- Three of these carry a round circuit board behind a robot joint's brake. Sensors on the board read magnetic rings across gaps of 0.4 and 0.6 mm, so its height and place matter.
- Datum: the aluminium end plate's face, z = 0.
- End plate: a Ø5 H7 hole, 6.5 mm deep, for each.
- Board: 1.6 mm thick, near face at z = 25, with a Ø4.5 hole over two of them and Ø4.7 over the third. An M3x6 screw comes from the far side.
- In the tightest joint the brake's round side passes 5 mm from the hole's axis.
- The board is taken off and refitted in service, and must come back to the same place.
- 6,300 a year.

At 6,300 a year this should be a quick lathe part. It is made from bright 303 bar, which cuts and taps cleanly. The 7 mm body is left at bar size and only the ends are turned. Its radius of 3.5 mm leaves 1.5 mm to the brake.

The lower end is a stud of 5.03 h7, 6 mm long. It is 0.006 to 0.03 mm tight in its hole, so it is pressed in once and can't turn when the board's screw is loosened. Its shoulder seats on the plate, and the 25 mm between the two shoulders sets the board's height.

The upper end has a pilot of 4.49 mm that locates the board's hole, so the board returns to its place. The pilot is 1.4 mm high, less than the board's 1.6 mm, so the screw clamps the board and not the pilot. The M3 thread is 7 mm deep, and the screw uses about 5.8 mm of it.

A board with two round Ø4.5 holes can't be relied on to go on. They have 0.01 mm of play on their pilots, so their spacing must match that of the pilots within 0.01 mm, and a board's drilled holes commonly stray by 0.05 mm or more. So the board's designer is asked to make one of these two holes a slot 4.5 mm wide and 4.7 mm long that points at the other, and to let neither come out narrower than 4.5 mm. The round hole then places the board, and the slot keeps it from turning and takes up 0.1 mm of error in the spacing either way. The same pilot suits hole and slot, so all three pillars stay alike.

The model, in OpenSCAD:

```openscad
// Board pillar.

$fn = 96;

PITCH = 0.5;  // M3
TRUE_PLAY = 0.01;
PILLAR_D = 7;
PILLAR_L = 25;
PILLAR_THREAD = 7;
PILLAR_GRIP = 0.03;  // the stud (h7) is tight in any H7 hole
// diameter and length: in the end plate, and in the board
PILLAR_STUD = [5, 6];
PILLAR_PILOT = [4.5, 1.4];
eps = 0.01;


// Blind thread down from the origin, drilled three pitches deeper.
module tapped(m, pitch, depth) {
    drilled = depth + 3 * pitch;
    translate([0, 0, -depth])
        cylinder(d = m, h = depth + eps);
    translate([0, 0, -drilled])
        cylinder(d = m - pitch, h = drilled);
}


// Half section: x is the radius, y the height.
module pillar_profile() {
    stud = (PILLAR_STUD[0] + PILLAR_GRIP) / 2;
    pilot = (PILLAR_PILOT[0] - TRUE_PLAY) / 2;
    r = PILLAR_D / 2;
    tip = PILLAR_L + PILLAR_PILOT[1];
    polygon([
        [0, -PILLAR_STUD[1]],
        [stud - 0.4, -PILLAR_STUD[1]],
        [stud, -PILLAR_STUD[1] + 0.4],
        [stud, 0],
        [r - 0.1, 0],
        [r, 0.1],
        [r, PILLAR_L - 0.1],
        [r - 0.1, PILLAR_L],
        [pilot, PILLAR_L],
        [pilot, tip - 0.2],
        [pilot - 0.2, tip],
        [0, tip]
    ]);
}


module board_pillar() {
    difference() {
        rotate_extrude()
            pillar_profile();
        translate([0, 0, PILLAR_L + PILLAR_PILOT[1]])
            tapped(3, PITCH, PILLAR_THREAD);
    }
}


board_pillar();
```
